A 50 mm hollow shaft in a robot's forearm is located along its length by one ball bearing, 50 x 80 x 16. The bearing sits flush in a bore of an aluminium wall. Keep it there.

- Hold the outer ring only. The inner ring and a retaining ring up to 64 mm across must turn freely.
- The wall is machined flat round the bore, over 128 x 92 mm.
- A belt pulley 80 mm across turns 10 mm in front of the wall. Its belt runs lengthwise, in two strands 37 mm either side of centre.
- Push on the bearing: 300 N, from 6 kg of shaft and pulley in an emergency stop.
- Dry, closed room. 100 a year.

With 300 N to hold and 10 mm of room, a thin plate is enough. It is laser-cut from 3 mm S235, tumbled and zinc-plated; a turned cover would be thicker and dearer.

The 72 mm hole leaves a 4 mm lip over the 80 mm outer ring and passes the retaining ring with 4 mm to spare all round.

The outline is a rounded oblong, 122 x 86 mm, lengthwise with the belt. Its ears carry four M5 screws at 48 mm along and 16 mm across from the centre. There they clear the bearing's bore and lie between the two belt strands. Plate and screw heads together stand 8 mm high, so they stay 2 mm short of the pulley's plane. Each screw bears only 75 N.

The part in build123d (millimetres):

```python
"""Bearing retainer."""

import math
from collections import namedtuple
from build123d import *

CLEAR = {3: 3.4, 4: 4.5, 5: 5.5, 6: 6.6, 8: 9, 10: 11, 12: 13.5, 16: 17.5, 20: 22, 24: 25}  # ISO 273
SINK = {5: 10, 6: 11, 8: 14, 10: 18, 12: 20, 16: 26, 20: 33}  # counterbores for ISO 4762 heads
UP, DOWN = (Align.CENTER, Align.CENTER, Align.MIN), (Align.CENTER, Align.CENTER, Align.MAX)
LEAD_IN = 0.8
Holes = namedtuple("Holes", "name at points d depth kind through sink pitch", defaults=("drill", True, None, 0))


def polar(radius, angle, x=0, y=0):
    return (x + radius * math.cos(math.radians(angle)), y + radius * math.sin(math.radians(angle)))


def corners(x, y):
    return [(x, y), (-x, y), (-x, -y), (x, -y)]


def pair(x, y=0):
    return [(x, y), (-x, -y)]


def around(points, radius):
    return [(*p, radius) for p in points]


def bolted(name, at, points, d, depth, sunk=0):
    return Holes(name, at, points, CLEAR[d], depth, sink=(SINK[d], sunk) if sunk else None)


CENTRE = [(0, 0)]
RETAINER_SHEET = 3
RETAINER_SHAPE = around(pair(18), 43)
RETAINER_SCREWS = bolted("screws", Pos(0, 0, RETAINER_SHEET), corners(48, 16), 5, RETAINER_SHEET)


def tangents(circles):
    """For each circle of a band laid anticlockwise round them all: the angles at which the band meets and leaves it.
    One with a negative radius presses on the band from outside."""
    leave = [
        math.degrees(math.atan2(v - y, u - x) - math.acos((r - s) / math.hypot(u - x, v - y)))
        for (x, y, r), (u, v, s) in zip(circles, circles[1:] + circles[:1])
    ]
    return [(a, a + (b - a) % 360 - 360 * (r < 0)) for a, b, (*_, r) in zip(leave[-1:] + leave[:-1], leave, circles)]


def band(circles):
    """The sketch inside a band laid round circles (x, y, r)."""
    with BuildSketch() as sketch:
        if len(circles) == 1:
            with Locations(circles[0][:2]):
                Circle(circles[0][2])
        else:
            arcs = [[polar(r, t, x, y) for t in (a, (a + b) / 2, b)] for (x, y, r), (a, b) in zip(circles, tangents(circles))]
            with BuildLine():
                for arc, following in zip(arcs, arcs[1:] + arcs[:1]):
                    ThreePointArc(*arc)
                    Line(arc[2], following[0])
            make_face()
    return sketch.sketch


def outline(points):
    """The sketch of a polygon; a third number rounds that corner."""
    with BuildSketch() as sketch:
        with BuildLine():
            Polyline(*[p[:2] for p in points], close=True)
        make_face()
        for x, y, radius in (p for p in points if len(p) > 2):
            fillet(sketch.vertices().sort_by_distance((x, y, 0))[0], radius)
    return sketch.sketch


def raised(sketch, at, height, taper=0, mode=Mode.ADD):
    """Extrudes a sketch from the plane at."""
    return extrude(at * sketch, height, dir=Plane(at).z_dir, taper=taper, mode=mode)


def turned(profile, at=Pos(), mode=Mode.ADD):
    """Revolves a profile (r, z) about the Z of at."""
    return revolve(at * Location(Plane.XZ) * outline(profile), Axis(at.position, Plane(at).z_dir), mode=mode)


def rod(radius, start, end, at=Pos(), points=CENTRE, mode=Mode.ADD):
    with Locations(*[at * Pos(x, y, start) for x, y in points]):
        Cylinder(radius, end - start, align=UP, mode=mode)


def bore(radius, start, end, at=Pos(), points=CENTRE):
    rod(radius, start, end, at, points, Mode.SUBTRACT)


def machine(cuts):
    """Takes pockets and holes out of the piece."""
    for cut in cuts:
        if isinstance(cut, Holes):
            if cut.kind == "tap" and not cut.through:
                bore((cut.d - cut.pitch) / 2, -cut.depth - 2 * cut.pitch, 0, cut.at, cut.points)
            bore(cut.d / 2, -cut.depth - 0.5 * cut.through, 0.5, cut.at, cut.points)
            if cut.sink and cut.sink[1]:
                bore(cut.sink[0] / 2, -cut.sink[1], 0.5, cut.at, cut.points)
            elif cut.sink:
                with Locations(*[cut.at * Pos(x, y) for x, y in cut.points]):
                    Cone(1, cut.sink[0] / 2, cut.sink[0] / 2 - 1, align=DOWN, mode=Mode.SUBTRACT)
        elif cut.island:
            turned([(cut.island, 0), (cut.circles[0][2], 0), (cut.circles[0][2], cut.height), (cut.island, cut.height)], cut.at, Mode.SUBTRACT)
        elif cut.seat:
            r, h = cut.circles[0][2], cut.height
            turned([(0, 0), (r, 0), (r, h - LEAD_IN), (r + LEAD_IN + 0.2, h + 0.2), (0, h + 0.2)], cut.at, Mode.SUBTRACT)
        else:
            raised(band(cut.circles), cut.at, cut.height + 0.2, mode=Mode.SUBTRACT)


sketch = band(RETAINER_SHAPE)
thickness = RETAINER_SHEET
cuts = [RETAINER_SCREWS, Holes("shaft", RETAINER_SCREWS.at, CENTRE, 72, RETAINER_SHEET)]

with BuildPart() as piece:
    raised(sketch, Pos(), thickness)
    machine(cuts)

result = piece.part
```
